Two cross shafts raise and lower a mower deck, and tie rods make them turn together. This lever joins a 30 mm shaft to a rod whose pivot lies 66 mm from the shaft's axis. The pivot is a 16 mm sleeve held against the lever's face by an M10 bolt, and the rod's mid-plane runs 6.5 mm off that face. The lever stands upright with the deck at its highest and leans 47° at its lowest. There the level rod pushes with 0.9 kN, or 3.7 kN in a jolt. Frame fittings begin 95 mm above the shaft's axis. It gets wet and dirty; 400 are needed a year.

In its own plane the lever has an easy life. The jolt turns the shaft with 3.7 kN × cos 47° × 66 mm = 167 N m, on a hub end 52 mm across.

The rod's offset matters more. Its push acts 9.5 mm from the mid-plane of a 6 mm plate, and at 47° the part along the lever is 2.7 kN. This bends the plate sideways by 26 N m. Next to the eye the plate is 30 mm wide, with a section modulus of 180 mm³, so the stress is 143 MPa before some twist is added. S235 at 6 mm holds this, but there is little to shave off.

The outline is drawn tight round both eyes, with radii of 26 and 15 mm, and ends 81 mm above the shaft's axis. The 30.3 mm bore slides over the shaft for welding, and the 10.5 mm hole takes the bolt. Everything is cut in one laser pass.

The model, in build123d:

```python
"""Height crank, drawn lying down: the origin is on the shaft's axis, and +y points up when the deck is at its highest."""

import math
from build123d import *

PLATE = 6  # frame, levers and links
CRANK_L = 66
SHAFT_D = 30
PIVOT_HOLE = 10.5
X = Vector(1, 0, 0)
UP = (Align.CENTER, Align.CENTER, Align.MIN)


def polar(r, degrees):
    return r * math.cos(math.radians(degrees)), r * math.sin(math.radians(degrees))


def holes(plane, points, d, deep=PLATE):
    """Holes that run from the plane along its normal."""
    with Locations(*[plane.location * Pos(*p) for p in points]):
        Cylinder(d / 2, deep, align=UP, mode=Mode.SUBTRACT)


def lever(ends, radii, bores):
    """A flat lever in the y-z plane, PLATE thick from x = 0, drawn round its eyes."""
    (a, b), (ra, rb) = map(Vector, ends), radii
    way = math.degrees(math.atan2(b.Y - a.Y, b.X - a.X))
    lean = math.degrees(math.acos((ra - rb) / (b - a).length))
    with BuildSketch(Plane.YZ) as shape:
        Polygon(*[tuple(c + Vector(polar(r, way + s * lean)))[:2] for c, r, s in ((a, ra, -1), (b, rb, -1), (b, rb, 1), (a, ra, 1))], align=None)
        for centre, r in zip(ends, radii):
            with Locations(centre):
                Circle(r)
    extrude(shape.sketch, PLATE, dir=X)
    for centre, d in zip(ends, bores):
        holes(Plane.YZ, [centre], d)


long = CRANK_L
radii = (26, 15)
bores = (SHAFT_D + 0.3, PIVOT_HOLE)

with BuildPart() as piece:
    lever([(0, 0), (long, 0)], radii, bores)

result = piece.part
```
